An elbow joint's motor and reducer are held in line by this part, which passes their torque into the arm link: 30 N m rated, 70 peak. Depths are from the link's rim face, plus toward the reducer. The rim is 70 mm across, with a 54.06 mm bore and eight M3 threads on a 62 mm circle. The reducer's fixed hub seats at +9 and has twelve M3 threads on a 30 mm circle, reachable only from the motor side; its 56 mm output ring turns 0.5 mm in front of that plane. The hub is centred by a 25.6 mm recess in its face, 1.8 mm deep, with a 1 mm thick O-ring on the floor to keep the grease in. The motor's stator is 50 mm across and lies from −12.8 to −0.8, with windings 4 mm longer at each end. A 17 × 23 × 4 bearing sits at +4 to +8. An end shield with a 51.09 mm spigot closes the rear at −18.3. 400 a year.

Stator, bearing and reducer must share one axis, so the housing is turned from 6061 with stator bore and bearing seat cut in one chucking. The reducer centres on a 25.58 mm spigot on the other face, which is turned in a second chucking, clocked true to the bearing seat. The spigot is 1 mm high and leaves the O-ring 0.8 mm. The housing is then drilled and anodised.

The stator bore is 50.05 mm, room for adhesive, and ends on a shoulder. The bearing seat is 22.98 mm, a light press. The 54 mm barrel leaves 2 mm of wall round the stator, and the rear is opened to 51 mm so that the end shield presses in.

A 2 mm flange sits on the link's rim. Eight M3 screws at 2 kN each hold 8 × 2,000 × 0.15 × 0.031 = 74 N m by friction, just over the peak. The hub's twelve work at only 15 mm radius and need 2.6 kN each, so they must be a strong grade. They pass through a 5 mm front wall and go in before the stator. The boss behind the reducer is 55 mm across, which leaves the flange screws' heads 0.75 mm.

CAD program (build123d, mm):

```python
"""Medium housing."""

from functools import cache
from types import SimpleNamespace as Sizes
from build123d import *

RING_T = 2
BAND_T = 1
MOTOR_BEARING = (17, 23, 4)
N7 = 0.02


def joint_size(**given):
    """One size of joint. Its z runs from the face of the link that holds it toward the output."""
    j = Sizes(**given)
    j.flange_screws, j.hub_screws = j.screws  # how many screws hold the flange, and how many the reducer's hub
    j.wall = j.seat - 5  # back of the housing's front wall
    j.stack_front = j.wall - 0.8 - j.overhang
    j.stack_back = j.stack_front - j.stack
    j.shield = j.stack_back - 5.5  # front of the end shield
    j.brake, j.board, j.top = j.shield - 6.5, j.shield - 10.7, j.seat + j.gear_length
    j.barrel, j.cap_circle = j.stator + 4, (j.teeth + j.gear - 2) / 2 - 0.4
    j.key, j.band_screw = j.stack_front - j.stack / 2, 4 * j.screw - 2
    j.ring_thread = j.band_screw - (j.d - j.gear) / 2 + BAND_T + 0.9
    return j


LARGE = joint_size(name="Large", d=81, band=17, circle=73, screw=3, seat=9, mouth=8, radial=12.5, step=18, stator=60, stack=16, overhang=4, air=43, frame=20,
                   gear=67, gear_length=19, teeth=50.8, hub=50, hub_circle=36, hub_screw=4, screws=(12, 12), motor_nm=0.75, rated=60, peak=107, grams=(215, 140, 69, 3.3, 188, 75))
MEDIUM = joint_size(name="Medium", d=70, band=17, circle=62, screw=3, seat=9, mouth=8, radial=12.5, step=18, stator=50, stack=12, overhang=4, air=35, frame=17,
                    gear=56, gear_length=17, teeth=43.2, hub=42, hub_circle=30, hub_screw=3, screws=(8, 12), motor_nm=0.38, rated=30, peak=70, grams=(115, 62, 44, 2.8, 109, 50))
SMALL = joint_size(name="Small", d=58, band=14.5, circle=51, screw=2.5, seat=6, mouth=5.3, radial=10.4, step=15, stator=40, stack=10, overhang=3.6, air=25.5, frame=14,
                   gear=46, gear_length=15, teeth=35.6, hub=35.2, hub_circle=30.4, hub_screw=2.5, screws=(6, 8), motor_nm=0.13, rated=10, peak=28, grams=(65, 18, 25, 2.3, 62, 30))
JOINTS = (LARGE, LARGE, MEDIUM, MEDIUM, SMALL, SMALL, SMALL)
SIZES = {j.name: j for j in JOINTS}
METRIC = {2: (0.4, 2.2, 4.2, 3.8, 1.5), 2.5: (0.45, 2.9, 4.8, 4.5, 2), 3: (0.5, 3.4, 5.8, 5.5, 2.5), 4: (0.7, 4.5, 7.5, 7, 3), 5: (0.8, 5.5, 9, 8.5, 4), 6: (1, 6.6, 11, 10, 5), 8: (1.25, 9, 14, 13, 6)}
UP = (0, 0, 1)
DOWN = (0, 0, -1)
CUT = Mode.SUBTRACT


def spot(point, way=UP):
    """A place on a face; way points out of the material."""
    return Location(Plane(point, z_dir=way))


def circle_of(diameter, count, z, way=UP, start=0):
    return [Rot(0, 0, start + 360 * k / count) * spot((diameter / 2, 0, z), way) for k in range(count)]


def half_section(points, edge=0.3):
    """The half section (radius, z) of a round piece, with a lead-in chamfer on each outside corner."""
    points = [p for k, p in enumerate(points) if p != points[k - 1]]
    turn, out = sum(a[0] * b[1] - a[1] * b[0] for a, b in zip(points, points[1:] + points[:1])), []
    for k, p in enumerate(points):
        a, b = Vector(p) - Vector(points[k - 1]), Vector(points[(k + 1) % len(points)]) - Vector(p)
        sharp = p[0] > 0 and a.cross(b).Z * turn > 0 and abs(a.dot(b)) < 1e-6 and min(a.length, b.length) >= 2.9 * edge > 0
        out += [Vector(p) - a.normalized() * edge, Vector(p) + b.normalized() * edge] if sharp else [Vector(p)]
    return Face(Wire.make_polygon([(v.X, 0, v.Y) for v in out]))


def round_body(points, edge=0):
    return Solid.revolve(half_section(points, edge), 360, Axis.Z)


def sink(places, points):
    tool = round_body(points)
    add([at * tool for at in places], clean=False, mode=CUT)


def cleared(places, d, depth, counterbore=0.0):
    """Clearance holes for screws of size d; the head bears on the place, under so much counterbore."""
    hole, head = METRIC[d][1] / 2, METRIC[d][2] / 2
    sink(places, [(0, -depth), (hole, -depth), (hole, 0), *([(head, 0), (head, counterbore)] if counterbore else []), (0, counterbore)])


def flange_screws(j):
    return circle_of(j.circle, j.flange_screws, RING_T)


def hub_screws(j):
    return circle_of(j.hub_circle, j.hub_screws, j.wall + (2.7 if j is SMALL else 0), DOWN, 30)


@cache
def joint_housing(size):
    j = SIZES[size]
    bearing, stator = (MOTOR_BEARING[1] - N7) / 2, j.stator / 2
    with BuildPart() as housing:
        revolve(half_section([
            (j.barrel / 2 - 0.1, j.shield - 3), (j.barrel / 2 - 0.1, j.shield + 3), (j.barrel / 2, j.shield + 3.5), (j.barrel / 2, 0), (j.d / 2, 0), (j.d / 2, RING_T), (j.gear / 2 - 0.5, RING_T), (j.gear / 2 - 0.5, j.seat),
            (12.79, j.seat), (12.79, j.seat + 1), (bearing - 1, j.seat + 1), (bearing - 1, j.wall + 4), (bearing, j.wall + 4), (bearing, j.wall),
            (stator - 1.3, j.wall), (stator - 1.3, j.stack_front), (stator + 0.025, j.stack_front), (stator + 0.025, j.shield + 1), (stator + 0.5, j.shield + 1), (stator + 0.5, j.shield - 3)]), Axis.Z)
        cleared(flange_screws(j), j.screw, RING_T)
        cleared(hub_screws(j), j.hub_screw, 5, 2.7 if j is SMALL else 0)
    return housing.part


result = joint_housing('Medium')
```
